Inside a fire nozzle, a spring-loaded stem moves along the water's path to hold the pressure. It needs a guide in mid-stream.

- The guide sits in a 90 mm bore and rests against a shoulder of 85 mm bore on its downstream side.
- The stem is 15.92 mm across and slides 16 mm. At full travel its own 28 mm shoulder strikes the guide's upstream face.
- A coil spring, 42 mm outside and 29 mm inside, pushes on that same face with up to 1,690 N. Its end must land 24 mm upstream of the shoulder.
- 80 L/s of water must pass. The nozzle's outlet gap is 2,650 mm², and the guide should not be the bottleneck.
- Fire water with grit, no lubrication.
- 60 a year.

The stem slides in gritty water without grease, so I make the whole guide of phosphor bronze and save a separate bush. Its 16 mm bore is 24 mm long, one and a half times the stem's diameter, which keeps the stem straight.

The hub is 42 mm across, just enough to back the spring, so anything larger would only block water. Three ribs of 4 mm join it to a rim 2.5 mm thick, whose inside matches the 85 mm bore downstream. About 3,970 mm² stay open, half as much again as the outlet gap.

The ribs are as long as the guide, so the spring's 1,690 N shears them with only 1,690 / (3 × 4 × 24) = 6 MPa. The outside is turned to 90.04 mm and pressed in. Spring and flow both push the guide onto its shoulder, so nothing else has to hold it. The windows are milled, with 5 mm corners.

The part in FreeCAD (millimetres):

```python
"""Spider. Guides the stem; spring and water both press it onto its shoulder.
z runs downstream from the face that the spring bears on; the shoulder is at z = 24."""

import FreeCAD as App
import Part
from FreeCAD import Vector

BAFFLE_SPRING = dict(wire=6.5, outer=42, active_coils=18, free_length=243, fitted_length=172)
NOZZLE_BORE = 90

SPIDER_L = 24
SPIDER_RIM = 2.5
SPIDER_RIB = 4

spider = Part.makeCylinder((NOZZLE_BORE + 0.04) / 2, SPIDER_L)
shoulder_edge = [e for e in spider.Edges if e.CenterOfMass.z > SPIDER_L - 0.01]
spider = spider.makeChamfer(0.5, shoulder_edge)
spider = spider.cut(Part.makeCylinder(16 / 2, SPIDER_L))

windows = Part.makeCylinder(NOZZLE_BORE / 2 - SPIDER_RIM, SPIDER_L)
windows = windows.cut(Part.makeCylinder(BAFFLE_SPRING["outer"] / 2, SPIDER_L))
rib = Part.makeBox(50, SPIDER_RIB, SPIDER_L, Vector(0, -SPIDER_RIB / 2, 0))
for k in range(3):
    windows = windows.cut(rib.rotated(Vector(0, 0, 0), Vector(0, 0, 1), 120 * k))

for window in windows.Solids:
    corners = [e for e in window.Edges if e.BoundBox.ZLength > SPIDER_L / 2]
    spider = spider.cut(window.makeFillet(5, corners))

result = spider
Part.show(result)
```
